- Body of a vacuum gauge's measuring cell, and the only support of the head.
- Datum: flange face, z to the rear.
- Front: ISO 2861 KF10 flange, 30 mm, recess 12.2 x 2.5, back at 15°. The clamp passes necks up to 18.
- Inside: a wire mount 9.3 across reaches forward to z 6. Cell volume at most 5 cm³.
- Rear stack, from a stop at z 57.5: 10 mm of discs, 11.35 across with a PTFE seal of 11.58 between them; a follower 4 long, 11 across for 1.5 and then 12.8; springs 12.5 across and 4.4 high; an M14 x 1 gland 6 long. Load 1300 N, 1710 N while fitting.
- Outside: a 16.15 ring slides on from the rear to z 33. Case cradles of 15.92 at z 53.5 and 77; a case rib 1.5 thick, with a 13.92 bore, at z 29.5; fins 5.1 wide, z 40.7 to 54.3, above and below, reaching 6.1 from the axis.
- Case loads: 100 N sideways at z 96.5, 90 N axial, 3 N m twist.
- 4,000 a year; bare and clean inside.

Flange, bore, seal seat and thread must share one axis, so the tube is turned from bar, in aluminium 6061-T6. It needs no plating and cuts fast.

A 9.8 bore clears the mount and holds 4.3 cm³ with the mount in place. At z 57.5 it steps to an 11.5 seat, which squeezes the PTFE by 0.08. A 30° lead-in guides the seal from the 13 mm spring chamber into the seat.

The outside stays at 16, so the ring slides on. That leaves a 1 mm wall at the thread, stressed to 1710 / 47 = 36 MPa.

A groove 1.6 wide and 1 deep takes the axial pull. It is the weakest place under the sideways load: 100 x 67.8 / 205 = 33 MPa, still low. Two milled keyways, 5.3 wide, take the fins and leave 1 mm over the bore.

The part in build123d (millimetres):

```python
"""Gauge tube."""

from math import radians, tan
from build123d import *

FLANGE_D, FLANGE_T, FLANGE_BACK = 30, 3, 15
RECESS_D, RECESS_H = 12.2, 2.5
NECK_D, BORE_D, STAND_OUT, EDGE = 16, 9.8, 20, 0.2
NECK_START, NECK_R = FLANGE_T + (FLANGE_D - NECK_D) / 2 * tan(radians(FLANGE_BACK)), 0.8
STEP_D, STEP_H = 11, 0.6
CELL_L = 57.5  # holds 4.3 cm3
TUBE_L, SEAT_D, SEAT_L, SEAT_LEAD = 82, 11.5, 9, 30  # seat of the PTFE seal and the angle of its lead-in
THREAD_D, THREAD_PITCH, THREAD_L = 14, 1, 8  # M14 x 1, for the gland
CHAMBER_D = THREAD_D - THREAD_PITCH
CHAMBER_START = CELL_L + SEAT_L + (CHAMBER_D - SEAT_D) / 2 / tan(radians(SEAT_LEAD))
GROOVE_D, GROOVE_W = 14, 1.6  # takes the case rib at z 29.5
KEYWAY_W, KEYWAY_L, KEYWAY_Y, KEYWAY_FLOOR, KEYWAY_R = 5.3, 17, 27.5, 5.9, 1.6  # above and below, against a twist of 3 N m
SCREWS = [(11.3, 9.5), (-7, 75.5)]
FRONT_RIB_Y = SCREWS[0][1]

neck, rim, thread = NECK_D / 2, FLANGE_D / 2, THREAD_D / 2
with BuildPart() as tube:
    with BuildSketch(Plane.XZ) as section:
        Polygon((RECESS_D / 2 + EDGE, 0), (rim - EDGE, 0), (rim, EDGE), (rim, FLANGE_T - EDGE),
                (rim - EDGE, FLANGE_T + EDGE * tan(radians(FLANGE_BACK))), (neck, NECK_START), (neck, TUBE_L - EDGE), (neck - EDGE, TUBE_L),
                (thread + EDGE, TUBE_L), (thread, TUBE_L - EDGE), (thread, TUBE_L - THREAD_L),
                (CHAMBER_D / 2, TUBE_L - THREAD_L), (CHAMBER_D / 2, CHAMBER_START), (SEAT_D / 2, CELL_L + SEAT_L),
                (SEAT_D / 2, CELL_L), (BORE_D / 2, CELL_L), (BORE_D / 2, RECESS_H + STEP_H),
                (STEP_D / 2, RECESS_H + STEP_H), (STEP_D / 2, RECESS_H), (RECESS_D / 2, RECESS_H), (RECESS_D / 2, EDGE), align=None)
        fillet(section.vertices().sort_by_distance((neck, NECK_START))[0], NECK_R)
        with Locations((GROOVE_D / 2, STAND_OUT + FRONT_RIB_Y - GROOVE_W / 2)):
            Rectangle(neck, GROOVE_W, align=Align.MIN, mode=Mode.SUBTRACT)
    revolve(axis=Axis.Z)
    for side in (1, -1):
        with BuildSketch(Plane((0, side * KEYWAY_FLOOR, STAND_OUT + KEYWAY_Y), x_dir=(1, 0, 0), z_dir=(0, side, 0))):
            RectangleRounded(KEYWAY_W, KEYWAY_L, KEYWAY_R)
        extrude(amount=neck, mode=Mode.SUBTRACT)

result = tube.part
```
